Three hundred grapple frames a year need a top that joins two upright steel cheeks and carries the flange of the rotator above, with 10 kN hanging and a 5 kN m tilt. From the rotator's axis, the flange has a 79.7 mm pilot, 4 mm deep, and four M16 bolts on a 140 mm square; the cheeks' inner faces stand 111 mm to each side at the top and spread by 10 degrees below it, and their upper edges run level to a 35 mm corner radius about 119 mm out, then fall at 41 degrees. Oil hoses dip over both ends into the frame and flex there, so keep a way about 130 mm wide open for them from 150 mm outward.

One plate, folded down at both ends, follows the cheeks' edges and needs no cross welds at the corners. It is 10 mm S355, laser cut and bent by 41 degrees. The inside radius is 25 mm, so the outside comes to the cheeks' 35 mm and the surfaces run flush.

The flat middle is 212 × 222 mm. It has an 80 mm hole for the pilot and four 17.5 mm holes. The bolts lie 41 mm from the cheeks, so the plate bridges only a short span between flange and weld.

Each wing runs 60 mm down the slope, which lengthens the weld to the cheeks. Its sides widen as the cheeks spread. The middle of each wing is cut away for the hoses, 136 mm wide at its root and 192 mm at the end. Two tongues remain along the cheeks, about 23 mm wide at their tips.

The model, in OpenSCAD:

```openscad
// Top plate. z = 0 is its underside; both wings fold down along the shoulders.

$fn = 96;
eps = 0.01;

PIVOT_X = 265;
FRAME_TOP = 185;
// CHEEK_FOLD and FRAME_TOP are heights over the jaws' pivots, not over the plate's underside
CHEEK_T = 8;
CHEEK_Y = 134;
CHEEK_END_R = 44;
CHEEK_FOLD = 98;
CHEEK_LEAN = 10;
CHEEK_BEND_R = 20;
SHOULDER = 41;  // slope of the shoulders
SHOULDER_X = PIVOT_X + CHEEK_END_R / sin(SHOULDER) - FRAME_TOP / tan(SHOULDER);
TOP_T = 10;
TOP_BEND_R = 25;
TOP_WING = 60;
TOP_NOTCH = [[26, 68], [34, 76], [38, 92], [TOP_WING, 96]];  // hose way: along the wing, half width
FLANGE_SQUARE = 140;
FLANGE_HOLE = 17.5;
PILOT_D = 80;
FLANGE_BOLT_AT = [for (p = [[1, 1], [-1, 1], [-1, -1], [1, -1]]) p * FLANGE_SQUARE / 2];

// Half the room between the cheeks at that height, above their fold.
function between_cheeks(z) =
    CHEEK_Y - CHEEK_T - (z - CHEEK_FOLD - CHEEK_BEND_R * tan(CHEEK_LEAN / 2)) * tan(CHEEK_LEAN);

TOP_FLAT = SHOULDER_X - (TOP_BEND_R + TOP_T) * tan(SHOULDER / 2);  // from the middle to the start of a bend
TOP_HALF_W = between_cheeks(FRAME_TOP);
BEND_STEPS = 24;
WING_LAP = 1;  // the bent strip runs this far into each wing

// A point of the bend, at radius r and angle a from the vertical.
function bend_point(r, a) = [TOP_FLAT + r * sin(a), r * cos(a) - TOP_BEND_R];

// Half of the strip's section, x outwards and y up.
module strip_section() {
    outer_r = TOP_BEND_R + TOP_T;
    lap = WING_LAP * [cos(SHOULDER), -sin(SHOULDER)];
    polygon(concat(
        [[-eps, 0], [-eps, TOP_T]],
        [for (i = [0:BEND_STEPS]) bend_point(outer_r, SHOULDER * i / BEND_STEPS)],
        [bend_point(outer_r, SHOULDER) + lap, bend_point(TOP_BEND_R, SHOULDER) + lap],
        [for (i = [BEND_STEPS:-1:0]) bend_point(TOP_BEND_R, SHOULDER * i / BEND_STEPS)]
    ));
}

module top_strip() {
    rotate([90, 0, 0])
        linear_extrude(2 * TOP_HALF_W, center = true)
            for (side = [0, 1])
                mirror([side, 0]) strip_section();
}

module top_wing() {
    drop = (TOP_BEND_R + TOP_T) * (1 - cos(SHOULDER)) + TOP_WING * sin(SHOULDER);
    half = concat(TOP_NOTCH, [[TOP_WING, between_cheeks(FRAME_TOP - drop)], [0, TOP_HALF_W]]);
    polygon(concat(half, [for (i = [len(half) - 1:-1:0]) [half[i][0], -half[i][1]]]));
}

difference() {
    union() {
        top_strip();
        for (side = [0, 1])
            mirror([side, 0, 0])
                translate([TOP_FLAT, 0, -TOP_BEND_R])
                    rotate([0, SHOULDER, 0])
                        translate([0, 0, TOP_BEND_R])
                            linear_extrude(TOP_T) top_wing();
    }
    translate([0, 0, -eps])
        cylinder(h = TOP_T + 2 * eps, d = PILOT_D);
    for (p = FLANGE_BOLT_AT)
        translate([p[0], p[1], -eps])
            cylinder(h = TOP_T + 2 * eps, d = FLANGE_HOLE);
}
```
